- Closes the rear of a servo motor and carries its rear bearing and resolver; z is measured rearward from the motor's mounting face.
- Housing: 98 square with its corners rounded to 120 across, end face at z = 144, bore 88.5, radial O-ring 86 x 1.5.
- Bearing 35 across, z = 120 to 131, free to slide, with a wave washer 1.7 high behind it. Radial load 242 N.
- Resolver: 37 across, front face at z = 135, to be turned to zero and locked.
- Winding heads fill radius 29 to 41.5 as far as z = 132.2.
- M4 tie screws at (±40.6, ±27.4); 4 mm dowel at (27.4, -40.6).
- Round cover: spigot 65.92, face O-ring 66 x 1.5, four M3 screws on a 76 circle.
- Two sets of leads pass rearward: one with a plug 5 x 3.2, one with an 8 mm wide earth terminal for M4. Each set runs through a push-in silicone grommet for a 12 x 7 hole, 10 x 5 inside.
- Hosed down outside.
- 6,000 pieces a year.

Cup, well, bosses and windows all open along the axis, so a two-part die forms them. A380 pressure die casting suits these 3 to 4 mm walls at this volume. Cast walls have at least 1.5° of draft, and faces to be turned carry at least 0.3 mm of stock.

The bearing's cup is 43 across at its mouth, so it stands inside the winding heads with 4 mm of wall round the bearing. Its seat runs on to z = 132.7 for the washer. A web 2.3 thick separates it from the resolver's seat. Rear face and corners are turned with that seat, then locate the part for turning the bearing seat and register, so that all run true.

Three tapped bosses take clamps that lock the resolver at any angle. Two oval windows, 12 x 7, keep signal and earth leads apart. The earth screw has its own M4 boss. The plate is 4 thick, with 1 mm counterbores for the tie screws.

CAD program (CadQuery, mm):

```python
"""Rear shield."""

from math import atan2, cos, degrees, radians, sin, tan
import cadquery as cq

SQUARE = 98
BODY_L = 148
CORNER_D = 120
PLATE_T = 4
HOUSING_END_Z = BODY_L - PLATE_T
TIE_X = 40.6
TIE_Y = 27.4
TIE_HOLE = 4.5
TIE_SEAT_D, TIE_SEAT_Z = 8, BODY_L - 1
DOWEL_D = 4
DOWEL_PLAY = 0.1
STOCK = 0.5
DRAFT, CORE_DRAFT = 1.5, 3  # outer faces and hollows of the die castings
CAST_R = 1.2
LEAD_IN = 0.5
BORE_FIT = 0.02
TAP_DRILL = {2.5: 2.05, 3: 2.5, 4: 3.3, 6: 5}
DRILL_POINT = 140
REAR_D, REAR_W, REAR_Z = 35, 11, 120  # 6202, shielded, clearance C3, floating
WAVE_H = 1.7
RING_GROOVE_W = 2.1
RING_GROOVE_DEPTH = 1.15
REAR_REGISTER_D = 88.5
REGISTER_WALL = 3.2
REGISTER_PLAY = 0.08
REAR_REGISTER_L = 6
REAR_RING_Z = HOUSING_END_Z - 2.7
RESOLVER_D = 37
RESOLVER_Z = 135
CUP_D, CUP_Z, CUP_HOLE = 43, REAR_Z - 0.5, 28
WELL_D, WELL_Z, WALL = 66, HOUSING_END_Z, 3
CLAMP_R = 21.5
CLAMP_ANGLES = (80, 200, 320)
EARTH_R = 25
EARTH_ANGLE = 170
WINDOW_W, WINDOW_L, WINDOW_FLARE, WINDOW_R, SIGNAL_WINDOW, EARTH_WINDOW = 7, 12, 0.3, 27.5, 55, 105
BOSS_D, COVER_BOSS_Z, CLAMP_BOSS_Z, EARTH_BOSS_D, EARTH_BOSS_Z = 7.5, 138.2, 134, 9, 137
M3_TAP_L, M3_DRILL_L = 6, 7.7
COVER_CIRCLE = 76


def polar(r, angle):
    return r * cos(radians(angle)), r * sin(radians(angle))


def slope(length, angle):
    return length * tan(radians(angle))


def turned(*corners):
    """A half section revolved about z. A corner is (r, z), or (r, z, fillet radius)."""
    points = [corner[:2] for corner in corners]
    section = cq.Sketch().polygon([*points, points[0]])
    for r, z, radius in (corner for corner in corners if len(corner) == 3):
        section = section.reset().vertices(cq.selectors.NearestToPointSelector((r, z, 0))).fillet(radius)
    return cq.Workplane("XZ").placeSketch(section.reset()).revolve(360, (0, 0, 0), (0, 1, 0))


def ring_groove(d, z):
    """The four corners of an O-ring groove in a register of diameter d, front to rear."""
    top, floor, half = (d - REGISTER_PLAY) / 2, d / 2 - RING_GROOVE_DEPTH, RING_GROOVE_W / 2
    return [(top, z - half), (floor, z - half), (floor, z + half), (top, z + half)]


def ring_rebate(d, z, way):
    """The corners of a rebate for a face O-ring at the mouth of a bore of diameter d, from the face at z inward."""
    r, floor = d / 2, z + way * RING_GROOVE_DEPTH
    return [(r + RING_GROOVE_W, z), (r + RING_GROOVE_W, floor), (r + 0.2, floor), (r, floor + way * 0.2)]


def tapped_hole(d, tap_l, drill_l, point=DRILL_POINT):
    """A blind tapped hole that runs down from z = 0, with its countersink and the drill's point."""
    core = TAP_DRILL[d] / 2
    return turned((0, 0), (d / 2 + 0.2, 0), (d / 2, -0.2), (d / 2, -tap_l), (core, -tap_l), (core, -drill_l),
                  (0, -drill_l - slope(core, 90 - point / 2)))


TIE_SPOTS = [(sx * TIE_X, sy * TIE_Y) for sx, sy in ((1, 1), (-1, 1), (-1, -1), (1, -1))]
COVER_SPOTS = [polar(COVER_CIRCLE / 2, 45 + 90 * k) for k in range(4)]
CLAMP_SPOTS = [polar(CLAMP_R, angle) for angle in CLAMP_ANGLES]
DOWEL_SPOT = (TIE_Y, -TIE_X)
EARTH_SPOT = polar(EARTH_R, EARTH_ANGLE)


def boss(d, z, floor):
    """A drafted boss that hangs from a floor, with its root filleted."""
    root = d / 2 + slope(floor - z, CORE_DRAFT)
    return turned((0, z), (d / 2, z), (root, floor, 0.8), (root + 1, floor), (root + 1, floor + 1), (0, floor + 1))


def rear_shield_casting():
    """The die parts at the plate's inner face. Rear face and corners have stock, since they are the datum for turning."""
    face, back, floor, nose = HOUSING_END_Z - STOCK, BODY_L + STOCK, WELL_Z - WALL, CUP_Z - STOCK
    rim, register, inner = HOUSING_END_Z - REAR_REGISTER_L - STOCK, REAR_REGISTER_D / 2 + STOCK, REAR_REGISTER_D / 2 - REGISTER_WALL
    step, seat, nest = WELL_D / 2 + WALL, REAR_D / 2 - 0.3, RESOLVER_D / 2 - 0.3
    spring, bed = REAR_Z + REAR_W + WAVE_H - STOCK, RESOLVER_Z + STOCK

    plate = cq.Workplane("XY", origin=(0, 0, face))
    casting = plate.rect(SQUARE, SQUARE).extrude(back - face, taper=CORE_DRAFT)
    casting = casting.intersect(
        cq.Workplane("XY", origin=(0, 0, face - 1)).circle((CORNER_D + 3 * STOCK) / 2).extrude(back - face + 2))
    casting = casting.union(turned(
        (seat, nose), (CUP_D / 2, nose), (CUP_D / 2 + slope(floor - nose, DRAFT), floor, CAST_R), (step, floor, CAST_R), (step + 0.3, face + 1, CAST_R),
        (inner - 0.4, face + 1, CAST_R), (inner, rim), (register, rim), (register + slope(REAR_REGISTER_L, CORE_DRAFT), face, 0.8),
        (register + 2, face), (register + 2, BODY_L - 1), (0, BODY_L - 1), (0, nose)))

    for spots, d, z in ((CLAMP_SPOTS, BOSS_D, CLAMP_BOSS_Z), ([EARTH_SPOT], EARTH_BOSS_D, EARTH_BOSS_Z)):
        for x, y in spots:
            casting = casting.union(boss(d, z, floor).translate((x, y, 0)))

    cover_boss = (
        cq.Workplane("XY", origin=(COVER_CIRCLE / 2 + 0.5, 0, COVER_BOSS_Z))
        .placeSketch(cq.Sketch().rect(BOSS_D + 2, BOSS_D).vertices().fillet(2).reset())
        .extrude(face + 1.5 - COVER_BOSS_Z, taper=-CORE_DRAFT)
    )
    for k in range(4):
        casting = casting.union(cover_boss.rotate((0, 0, 0), (0, 0, 1), 45 + 90 * k))

    casting = casting.cut(turned(
        (0, nose), (seat, nose), (seat - slope(spring - nose, 2.5), spring, 0.8), (CUP_HOLE / 2 - 0.6, spring), (CUP_HOLE / 2 - 0.3, bed),
        (nest - slope(WELL_Z - bed, CORE_DRAFT), bed, 0.8), (nest, WELL_Z + STOCK), (WELL_D / 2 - 0.7, WELL_Z + STOCK, 0.8),
        (WELL_D / 2 - 0.3, back), (0, back)))

    window = (
        cq.Workplane("XY", origin=(WINDOW_R, 0, floor))
        .slot2D(WINDOW_L, WINDOW_W, 90)
        .extrude(WALL + 1, taper=-degrees(atan2(WINDOW_FLARE, WALL)))
    )
    for angle in (SIGNAL_WINDOW, EARTH_WINDOW):
        casting = casting.cut(window.rotate((0, 0, 0), (0, 0, 1), angle))
    return casting


def rear_shield_register():
    """The turned outline of the register, from its end to the plate's corners."""
    r, end = (REAR_REGISTER_D - REGISTER_PLAY) / 2, HOUSING_END_Z - REAR_REGISTER_L
    return [(r - LEAD_IN, end), (r, end + LEAD_IN), (r, HOUSING_END_Z), (CORNER_D / 2 + 1, HOUSING_END_Z)]


def rear_shield_bore():
    """The turned outline of the bearing seat, from the cup's mouth inward."""
    seat, spring = (REAR_D + BORE_FIT) / 2, REAR_Z + REAR_W + WAVE_H
    return [(seat + LEAD_IN, CUP_Z), (seat, CUP_Z + LEAD_IN), (seat, spring), (CUP_HOLE / 2, spring), (CUP_HOLE / 2, RESOLVER_Z + 1)]


def rear_shield_well():
    """The turned outline of the cover's and the resolver's seats, from the rear face inward."""
    well, nest = WELL_D / 2, RESOLVER_D / 2
    return [*ring_rebate(WELL_D, BODY_L, -1), (well, WELL_Z), (nest + 0.3, WELL_Z), (nest, WELL_Z - 0.3), (nest, RESOLVER_Z), (CUP_HOLE / 2 - 1, RESOLVER_Z)]


out, rim, inner = CORNER_D / 2 + 1, HOUSING_END_Z - REAR_REGISTER_L, REAR_REGISTER_D / 2 - REGISTER_WALL - 0.5
shield = (
    rear_shield_casting()
    .cut(turned((inner, rim), *rear_shield_register(), (out, rim - 3), (inner, rim - 3)))
    .cut(turned(*ring_groove(REAR_REGISTER_D, REAR_RING_Z)))
    .cut(turned((0, CUP_Z - 2), (CUP_D, CUP_Z - 2), (CUP_D, CUP_Z), *rear_shield_bore(), (0, RESOLVER_Z + 1)))
    .cut(turned((0, BODY_L + 2), (out, BODY_L + 2), (out, rim), (CORNER_D / 2, rim), (CORNER_D / 2, BODY_L), *rear_shield_well(), (0, RESOLVER_Z)))
)

rear_face = cq.Workplane("XY", origin=(0, 0, BODY_L))
shield = shield.copyWorkplane(rear_face).pushPoints(TIE_SPOTS).cboreHole(TIE_HOLE, TIE_SEAT_D, BODY_L - TIE_SEAT_Z)
for x, y, z in [*[(x, y, BODY_L) for x, y in COVER_SPOTS], *[(x, y, WELL_Z) for x, y in CLAMP_SPOTS]]:
    shield = shield.cut(tapped_hole(3, M3_TAP_L, M3_DRILL_L).translate((x, y, z)))
shield = shield.copyWorkplane(rear_face).pushPoints([DOWEL_SPOT]).hole(DOWEL_D + DOWEL_PLAY)
shield = shield.copyWorkplane(rear_face).pushPoints([EARTH_SPOT]).hole(4)  # M4

result = shield
```
